A prosthetic forearm has a thin sintered nylon socket, and its wrist rotator must be removable from it with screws; this part is the lasting seat between the two, 250 a year. With the rotator's flange face as datum, the socket's mouth is an oval of 56.3 x 40.3 mm (end arcs of 16.15 mm radius centred 12 mm off the axis) and can give up to 12 mm of depth, while the rotator's 45.5 x 29.5 mm body must pass through the middle and its four M2 x 8 screws, through a 2.5 mm flange, arrive on the two axes at ±25.2 mm and ±17.2 mm. It carries 2 kg held 106 mm ahead of the datum and a twist of 2.2 Nm, and it stays in the socket for life.

Screws cannot hold well in a 2 mm nylon wall, so I bond a metal ring into the socket and put the threads there. The outside is a 56 x 40 mm oval, which leaves 0.15 mm all round for adhesive. The inside clears the rotator's body by 0.05 mm a side, which centres it and leaves a wall of 5.2 mm.

The load's 2.1 Nm pulls about 36 N on the worst screw, which is little for M2 in 7075-T6. The threads are 6.5 mm deep, more than the 5.5 mm of screw that reaches them. A length of 10.5 mm leaves metal beyond the drill and gives about 1,600 mm² of bond. Eight flutes, about 1 mm deep, hold thicker ribs of adhesive in the thin joint.

Everything is a straight profile, so the ring is milled and tapped from one end, then turned over and faced to length.

The part in CadQuery (millimetres):

```python
"""Socket ring. The origin is on the wrist's hinge, with z along the forearm toward the hand; the rotator's flange face rests on the ring at z = -35.5."""

import math
import cadquery as cq

PITCH = {1.6: 0.35, 2: 0.4, 2.5: 0.45, 3: 0.5, 4: 0.7, 6: 1}  # ISO 261 coarse
OVAL_END, OVAL_SIDE = (12, 16), (16, 36)  # centre and radius of the four arcs of the 56 x 40 adapter oval
RING_FROM, RING_TO, RING_WALL = -46, -35.5, 5.2
RING_SCREWS = [(25.2, 0), (0, 17.2), (-25.2, 0), (0, -17.2)]
RING_FLUTES, RING_FLUTE = [(9, 19.5), (21.5, 13.7)], 3.4


def polar(r, angle, centre=(0, 0)):
    x, y = centre
    return x + r * math.cos(math.radians(angle)), y + r * math.sin(math.radians(angle))


def pilot(d, depth):
    """Diameter and full depth of the drill that goes first."""
    return round(d - PITCH[d], 2), depth + 2 * PITCH[d]


def tapped(d, depth):
    """A tapped hole to cut, down from the origin."""
    drill, deep = pilot(d, depth)
    line = [(0, 0), (d / 2, 0), (d / 2, -depth), (drill / 2, -depth), (drill / 2, -deep), (0, -deep - 0.18 * drill)]
    return cq.Workplane("XZ").polyline(line).close().revolve(360, (0, 0), (0, 1))


def oval(grow=0.0):
    """The adapter's flat oval, of four arcs."""
    (end, small), (side, large) = OVAL_END, OVAL_SIDE
    meet = math.degrees(math.atan2(side, end))
    arcs = [((end, 0), small, 0, meet), ((0, -side), large, 90, 90 - meet), ((-end, 0), small, 180, meet), ((0, side), large, 270, 90 - meet)]
    outline = cq.Workplane("XY", origin=(0, 0, RING_FROM)).moveTo(*polar(small + grow, -meet, (end, 0)))
    for c, r, mid, half in arcs:
        outline = outline.threePointArc(polar(r + grow, mid, c), polar(r + grow, mid + half, c))
    return outline.close()


height = RING_TO - RING_FROM

# flutes key into the adhesive
flutes = (
    cq.Workplane("XY", origin=(0, 0, RING_FROM))
    .pushPoints([(i * x, j * y) for x, y in RING_FLUTES for i in (-1, 1) for j in (-1, 1)])
    .circle(RING_FLUTE / 2)
    .extrude(height)
)

piece = oval().extrude(height).cut(oval(-RING_WALL).extrude(height)).cut(flutes)

for x, y in RING_SCREWS:
    piece = piece.cut(tapped(2, 6.5).translate((x, y, RING_TO)))

result = piece
```
